- Keeps a toy drone's battery from rattling, and gives way when the cell swells with age.
- It sits between the battery door's flat inner face and the underside of a soft pouch cell, 1.4 mm apart.
- The cell measures up to 32 × 20.5 mm, weighs 7 g and is held from above at both ends.
- Air slots in the door start 4.2 mm on either side of the centreline and must stay open.
- It has to stay on the door when the door is taken off.
- The cell gets warm in flight; the toy is dropped from 1.5 m.
- 100,000 a year.

The pad needs to be soft rather than strong: it must press a pouch cell lightly and still have travel left for swelling. I use soft foam 2 mm thick. In the 1.4 mm gap it is squeezed by 0.6 mm, or 30%, which takes up the play and leaves room to squeeze further.

It is 8 mm wide, so it stays 0.2 mm clear of the air slots on each side, and 28 mm long, so the load spreads along most of the cell. The corners have R1, which makes them less likely to peel. A flat shape like this is cut from self-adhesive sheet on a steel-rule die, and the tape holds it to the door.

The model, in build123d:

```python
"""Battery pad."""

from build123d import *

PAD_LONG = 28
PAD_WIDE = 8
PAD_THICK = 2
PAD_CORNER = 1


def outline(points, inset=0, corner=0):
    """A polygon, drawn anticlockwise."""
    area = sum(a[0] * b[1] - a[1] * b[0] for a, b in zip(points, [*points[1:], points[0]]))
    with BuildSketch() as sketch:
        Polygon(*(points if area > 0 else points[::-1]), align=None)
        if inset:
            offset(amount=-inset, kind=Kind.INTERSECTION)
        if corner:
            fillet(sketch.vertices(), corner)
    return sketch.sketch


def panel(x0, x1, half, inset=0, corner=0):
    return outline([(x0, -half), (x1, -half), (x1, half), (x0, half)], inset, corner)


with BuildPart() as p:
    extrude(panel(-PAD_LONG / 2, PAD_LONG / 2, PAD_WIDE / 2, corner=PAD_CORNER), PAD_THICK, dir=(0, 0, 1))

result = p.part
```
